- Closes the service window at the back of a robot's elbow housing. Behind it are a belt drive and cable couplings.
- Datum: forearm axis; y across, z up.
- Window: y ±37 from z = −41 to 8, narrowing to y ±24 at z = −55.5. The flat land round it is at least 8 mm wide at the sides, 7 mm at the middle of the top, and 4 mm at the top's ends and at the bottom. Below z = −60 a barrel of the housing stands proud of the land, by 11 mm at that edge and up to 31 mm lower down.
- M3 threads: (±35.5, −50.5), (±41, −25), (±41, 2).
- A 1 mm rubber gasket lies between, squeezed to 0.8.
- A motor's leads leave through a slit rubber grommet at (21.5, −7.5). It fits an Ø26 hole in a 2 mm wall, and the motor's plugs must pass that hole.
- Dust and splashes outside, no load but the gasket's. The elbow swings, so grams count.
- 400 a year.

Nothing here needs depth, so the cover stays a flat blank: laser cut, deburred and painted, with no tool to pay for.

The grommet's groove asks for a 2 mm wall, and the plate takes that thickness all over. Aluminium 5052 keeps the weight off the swinging elbow and holds paint.

The outline follows the window and its land: 90 mm wide, 74.5 high, with the lower corners cut back as the window narrows and 8 mm radii at each corner. It laps the window by 8 mm at the sides, 7 at the top and 4 at the bottom.

Six Ø3.4 holes match the threads. The top edge has the longest free span, 82 mm between screws, so that is where to look first if the gasket weeps. In solid rubber it can: a squeeze of 0.2 mm takes about 0.8 MPa, or 5.6 N/mm on the 7 mm land, and the upper half of the plate would bow 1.9 mm under that, so midway the gasket is hardly pressed at all. So the gasket's designer is asked for soft closed-cell sponge rubber, still 1 mm thick, and the flat cover depends on it: it takes about 0.03 MPa, the bow falls to 0.07 mm, and at least 0.13 mm of the squeeze is left midway. So soft a gasket won't stop the screws, which could crush it flat: each is turned only 0.4 of a turn after its head touches, which is 0.2 mm at M3's pitch of 0.5, and thread locker holds it there. The Ø26 hole is cut round in the same pass.

The part in build123d (millimetres):

```python
"""Elbow cover. Its x and y are the brief's y and z; the gasket's side is z = 0 and the outside z = 2."""

from collections import namedtuple
from build123d import *

PITCH = {2: 0.4, 2.5: 0.45, 3: 0.5, 4: 0.7, 5: 0.8, 6: 1, 8: 1.25, 10: 1.5, 12: 1.5}  # coarse, but for M12 x 1.5
CLEAR = {2: 2.4, 2.5: 2.9, 3: 3.4, 4: 4.5, 5: 5.5, 6: 6.6, 8: 9, 10: 11}
LEAD_IN = 0.5
DOWN = (Align.CENTER, Align.CENTER, Align.MAX)
WAYS = {"+X": (1, 0, 0), "-X": (-1, 0, 0), "+Y": (0, 1, 0), "-Y": (0, -1, 0), "+Z": (0, 0, 1), "-Z": (0, 0, -1)}
Holes = namedtuple("Holes", "kind way at spots d depth")


def mirrored(half):
    """Points or corners, and their mirror images about the second axis on the way back."""
    return [*half, *[(-u, *rest) for u, *rest in half[::-1]]]


def point(way, at, spot):
    u, v = spot
    return {"X": (at, u, v), "Y": (u, at, v), "Z": (u, v, at)}[way[1]]


def on(way, at, spot=(0, 0), x=None):
    """A place on a face, with z along the way that the face looks."""
    return Location(Plane(point(way, at, spot), x_dir=WAYS[x or ("+Y" if way[1] == "X" else "+X")], z_dir=WAYS[way]))


def pilot_depth(holes):
    return holes.depth + 3 * PITCH[holes.d]


def cut_holes(*patterns):
    for h in patterns:
        with Locations(*[on(h.way, h.at, spot) for spot in h.spots]):
            Cylinder(h.d / 2, h.depth, align=DOWN, mode=Mode.SUBTRACT)
            if h.kind == "tap":
                Cylinder((h.d - PITCH[h.d]) / 2, pilot_depth(h), align=DOWN, mode=Mode.SUBTRACT)
            if h.kind == "seat":
                Cone(h.d / 2 - LEAD_IN, h.d / 2 + LEAD_IN, 2 * LEAD_IN, align=DOWN, mode=Mode.SUBTRACT)


def outline(corners, plane=Plane.XY):
    """A polygon whose corners (u, v, radius) are rounded."""
    with BuildSketch(plane) as sketch:
        with BuildLine():
            Polyline([c[:2] for c in corners], close=True)
        make_face()
        for u, v, radius in (c for c in corners if len(c) == 3):
            fillet(sketch.vertices().sort_by_distance((u, v, 0))[0], radius)
    return sketch.sketch


COVER_T = 2


def flat_piece(shape, thickness, *holes, window=None):
    """A sheet with round holes (spots, diameter) and a window."""
    with BuildPart() as part:
        extrude(shape, thickness, dir=(0, 0, 1))
        if window:
            extrude(window, thickness, dir=(0, 0, 1), mode=Mode.SUBTRACT)
        cut_holes(*[Holes("drill", "+Z", thickness, spots, d, thickness) for spots, d in holes])
    return part.part


REAR_FACE_LOW = -60
REAR_COVER = mirrored([(35, REAR_FACE_LOW + 0.5, 8), (45, -48, 8), (45, 15, 8)])
REAR_SPOTS = mirrored([(35.5, -50.5), (41, -25), (41, 2)])
GROMMET_SPOT, GROMMET_D = (21.5, -7.5), 26  # for the motor's leads; their plugs pass the hole

result = flat_piece(outline(REAR_COVER), COVER_T, (REAR_SPOTS, CLEAR[3]), ([GROMMET_SPOT], GROMMET_D))
```
